A derailleur's inner link swings on this pivot, which also holds the cable guide to the link for good. Measured from the underside of its head, it passes 3 mm of nylon guide, a 2 mm steel flange, a nylon lug 14.6 mm wide with 0.1 mm of play on each side, and a second 2 mm flange, all bored 4 mm; the lug turns on it and has a slot about 4 mm wide at mid-length. The head lies in a recess 9 mm across and 3.5 mm deep, the load across the pin reaches 250 N, and 300,000 a year must run in rain and mud without working loose.

The stack adds up to 21.8 mm, which is the length under the head. The shank is 3.95 mm thick, so the lug turns with 0.05 mm of clearance. Half the load passes each side of the lug, which gives only 250 / (2 x 12.3) = 10 MPa of shear. On the 10.5 mm of lug beside the slot, the bearing pressure is 6 MPa.

Strength therefore isn't the issue, and soft cold-heading steel C10C will do. It can be riveted, which holds for good without a thread or clip. About 2 mm of straight tail is spread to a head 5.6 mm across and 1 mm high against the far steel flange.

The head at the other end is 6.6 mm across and 1.4 mm high, with a low dome, and lies well inside its recess. The pin is headed in one blow and zinc plated.

The part in FreeCAD (millimetres):

```python
"""Fin pin."""

import math

import FreeCAD as App
import Part
from FreeCAD import Vector

RUN = 0.05
PIN_BORE = 4
PIN_D = PIN_BORE - RUN
PIN_HEAD = [(3.3, 0), (3.3, 0.3), (1.7, 1.4, 5), (0, 1.4)]
TAIL_D, TAIL_H = 5.6, 1  # the inner pins are riveted in the steel link
FLANGE_NEAR, FLANGE_FAR = -4.6, -23.4  # outsides of the inner link in the derailleur's frame; under this pin's head they lie at -3 and -21.8
FIN_FLOOR = 3
GRIP = FLANGE_NEAR - FLANGE_FAR + FIN_FLOOR

tail_r = TAIL_H / 2
rim_low, rim_high, (crown_x, crown_z, crown_r), top = PIN_HEAD

# distance from the crown's corner to the ends of its rounding
slope = math.atan2(crown_z - rim_high[1], rim_high[0] - crown_x)
setback = crown_r * math.tan(slope / 2)

# riveted tail
tail_start = Vector(TAIL_D / 2 - tail_r, 0, -GRIP - TAIL_H)
tail_mid = Vector(
    TAIL_D / 2 - tail_r + tail_r * math.sin(math.pi / 4),
    0,
    -GRIP - TAIL_H + tail_r - tail_r * math.cos(math.pi / 4),
)
tail_end = Vector(TAIL_D / 2, 0, -GRIP - TAIL_H + tail_r)

# head
crown_start = Vector(crown_x + setback * math.cos(slope), 0, crown_z - setback * math.sin(slope))
crown_mid = Vector(
    crown_x - setback + crown_r * math.sin(slope / 2),
    0,
    crown_z - crown_r + crown_r * math.cos(slope / 2),
)
crown_end = Vector(crown_x - setback, 0, crown_z)

side = Part.makePolygon([
    tail_end,
    Vector(TAIL_D / 2, 0, -GRIP),
    # shank
    Vector(PIN_D / 2, 0, -GRIP),
    Vector(PIN_D / 2, 0, 0),
    # head
    Vector(rim_low[0], 0, rim_low[1]),
    Vector(rim_high[0], 0, rim_high[1]),
    crown_start,
])
core = Part.makePolygon([
    crown_end,
    Vector(top[0], 0, top[1]),
    Vector(0, 0, -GRIP - TAIL_H),
    tail_start,
])
profile = Part.Wire(
    [Part.Arc(tail_start, tail_mid, tail_end).toShape()]
    + side.Edges
    + [Part.Arc(crown_start, crown_mid, crown_end).toShape()]
    + core.Edges
)

result = Part.Face(profile).revolve(Vector(0, 0, 0), Vector(0, 0, 1), 360)
Part.show(result)
```
